An iron's plug hangs from an outlet at the lower end of a steel wiring channel, above a cabinet shelf. Design the guard that hides plug and cord. The user takes it off to plug an iron in.

Heights are from the shelf, depths from the channel's front face.

- The channel is 78 wide and 61 deep. It ends at height 228, where the outlet faces down, in the middle of the width and centred 33 behind the front face.
- A screw head on its front face, at height 239, stands 3.1 proud.
- Its right flank has an M4 nut at height 239, 22 behind the front face.
- The cabinet's side wall is 3.5 to the left of the channel. An iron rest begins 3 to the right.
- The cabinet's rear wall is 80 behind the front face.
- The iron's cord must get out to the right and must not chafe.
- 3,000 a year, indoors, close to a hot iron.

The guard is a three-sided channel in 1 mm DC01 steel, open at the back, laser-cut, folded and powder coated. Steel stands the heat next to the iron.

It stands on the shelf and is 248 mm high, so it sleeves the wiring channel by 20 mm. Inside it is 78.5 wide, which gives 0.5 mm to slide on. Its front stands 4 mm off the channel's face and so clears the 3.1 mm screw head. One M4 screw through a 4.6 mm hole in the right flank holds it, and taking that out frees the whole guard.

The flanks stop well short of the cabinet's rear wall. The cord leaves through that gap, 26 mm wide, behind the right flank. There the edge is a closed hem, 8 mm deep and folded flat against the inside of the flank. Pulled taut from the plug to the right, the cord bears on the fold and turns by about 28° on it; the cut edge points forward, away from the cord. A plain lip, turned inward by 10 mm, would not keep the cord from chafing: the cord would meet the lip's cut end first and turn by about 35° on it before it reached the bend. The hem starts at the shelf, so that a cord lying there meets no cut corner, and ends 5 mm below the wiring channel, which it would otherwise hit. The hem is folded first, while the brake can still reach it.

CAD program (CadQuery, mm):

```python
"""Cord cover. A sleeve over the lower end of the raceway (the wiring channel), standing on the long shelf; it comes off to plug the iron in.

x runs to the right from the middle of the raceway, y up from the cabinet's bottom (the shelf's top is at y = 567), z forward from the raceway's front face.
"""

import cadquery as cq

PLY = 18
SHELF_Z = (549, 869, 1189)
CLEAR_42 = 4.6
SHEET = 1
RACE_W = 78
RACE_LOW = 795
CORD_COVER_TOP, CORD_COVER_D, CORD_COVER_GAP, CORD_HEM, CORD_SCREW = 815, 56, 4, 8, (806, -22)
HEM_GAP, HEM_DOWN = 0.1, 5  # keeps the closed hem's two layers apart in the model; the hem ends this far below the raceway

right, left, front = (RACE_W + SHEET) / 2, -(RACE_W + SHEET) / 2 - 0.5, CORD_COVER_GAP + SHEET / 2
low, back = SHELF_Z[0] + PLY, front - CORD_COVER_D
half = SHEET / 2
inner_bend, outer_bend = SHEET, 2 * SHEET

cover = (
    cq.Workplane("XZ", origin=(0, low, 0))
    .moveTo(left - half, back)
    .lineTo(left - half, front + half - outer_bend)
    .tangentArcPoint((left - half + outer_bend, front + half), relative=False)
    .lineTo(right + half - outer_bend, front + half)
    .tangentArcPoint((right + half, front + half - outer_bend), relative=False)
    .lineTo(right + half, back)
    .lineTo(right - half, back)
    .lineTo(right - half, front - half - inner_bend)
    .tangentArcPoint((right - half - inner_bend, front - half), relative=False)
    .lineTo(left + half + inner_bend, front - half)
    .tangentArcPoint((left + half, front - half - inner_bend), relative=False)
    .lineTo(left + half, back)
    .close()
    .extrude(-(CORD_COVER_TOP - low))
)

fold = back - 2 * SHEET  # the iron's cord leaves behind this fold, and bears on it
turn = fold + SHEET + HEM_GAP / 2  # the middle of the fold's round
hem_mid, hem_face = right - half - HEM_GAP / 2, right - half - HEM_GAP
hem = (
    cq.Workplane("XZ", origin=(0, low, 0))
    .moveTo(right + half, back + SHEET)
    .lineTo(right + half, turn)
    .threePointArc((hem_mid, fold), (hem_face - SHEET, turn))
    .lineTo(hem_face - SHEET, fold + CORD_HEM)
    .lineTo(hem_face, fold + CORD_HEM)  # the cut edge, pointing forward
    .lineTo(hem_face, turn)
    .threePointArc((hem_mid, fold + SHEET), (right - half, turn))
    .lineTo(right - half, back + SHEET)
    .close()
    .extrude(-(RACE_LOW - low - HEM_DOWN))
)

screw_hole = (
    cq.Workplane("YZ", origin=(right - SHEET, 0, 0))
    .pushPoints([CORD_SCREW])
    .circle(CLEAR_42 / 2)
    .extrude(2 * SHEET)
)

result = cover.union(hem).cut(screw_hole)
```
